- Bottom plate of a transport robot's welded chassis. Origin at its centre, y fore and aft; its top face lies 30 mm above the floor.
- Two side plates, 4 mm thick, stand on it at x = ±128. Each has four tabs, 30 mm long and 3.5 mm deep, at y = ±90 and ±240.
- Two 4 mm bulkheads cross it at y = ±148. Their slots, 4.2 mm wide, slip over the side plates and hold them sideways.
- Scanner brackets stand on top, held by M4 screws at (±55, −242), (±55, −217), (±30, 217) and (±30, 242).
- Bumper anchors stand on top, held by M5 screws from above at x = ±50 and ±65, y = ±278. The bumpers' blocks rest on the plate beyond them, out to y = ±308. A docking bump puts about 120 N into either end.
- Swivelling casters sweep in to x = ±146. Covers limit the length to y = ±345. Keep 20 mm above the floor.
- Cleanroom, wiped with alcohol. 60 a year.

The plate has to locate the chassis for welding and then hold brackets and bumpers from above, with only 26 mm underneath to reach a nut.

I cut it from 4 mm 304 by laser. It matches the plates welded to it, resists alcohol and needs no tool. It stays flat, with no bends.

Eight slots of 5 × 30.4 mm take the side plates' tabs. The 0.2 mm of play at each end fixes them lengthwise; 0.5 mm either side eases entry, as the bulkheads hold the side plates sideways. The tabs stop 0.5 mm above the underside, so none hangs below.

At 280 mm wide, the plate leaves a 10 mm ledge outside each side plate for a fillet weld, and stays 6 mm clear of the casters. At 620 mm long, it runs 32 mm past the anchor screws, and so carries the bumpers' blocks with 2 mm to spare.

The eight M4 and eight M5 threads are tapped straight into the plate in a jig. 4 mm gives more than five turns of M4 and five of M5, ample for a 120 N bump. After welding it is passivated.

The model, in CadQuery:

```python
"""Floor plate; z = 0 is its underside."""

import cadquery as cq

BOTH = (1, -1)  # left then right, or rear then front
ENDS = (-1, 1)  # front then rear
BLOCK_Y = 298
BLOCK_W = 20
ANCHOR_Y = BLOCK_Y - BLOCK_W
ANCHOR_SCREW_XS = (-65, -50, 50, 65)
FLOOR_T = 4
FLOOR_X = 140
FLOOR_Y = 310
PLATE_T = 4
NECK_X = 130
TAB = 30
TAB_PLAY = 0.2
FLOOR_TABS = (-240, -90, 90, 240)
BRACKET_SCREWS = [(s * 55, y) for y in (-242, -217) for s in BOTH]
REAR_BRACKET_SCREWS = [(s * 30, y) for y in (-242, -217) for s in BOTH]


def make_floor_plate():
    return (
        cq.Workplane("XY")
        .rect(2 * FLOOR_X, 2 * FLOOR_Y)
        .extrude(FLOOR_T)
        .edges("|Z")
        .fillet(5)
        .faces(">Z")
        .workplane(origin=(0, 0, 0))
        .pushPoints([(s * (NECK_X - PLATE_T / 2), y) for s in BOTH for y in FLOOR_TABS])
        .rect(PLATE_T + 1, TAB + 2 * TAB_PLAY)
        .cutThruAll()
        .pushPoints(BRACKET_SCREWS + [(x, -y) for x, y in REAR_BRACKET_SCREWS])
        .hole(4)
        .pushPoints([(x, e * ANCHOR_Y) for x in ANCHOR_SCREW_XS for e in ENDS])
        .hole(5)
    )


result = make_floor_plate()
```
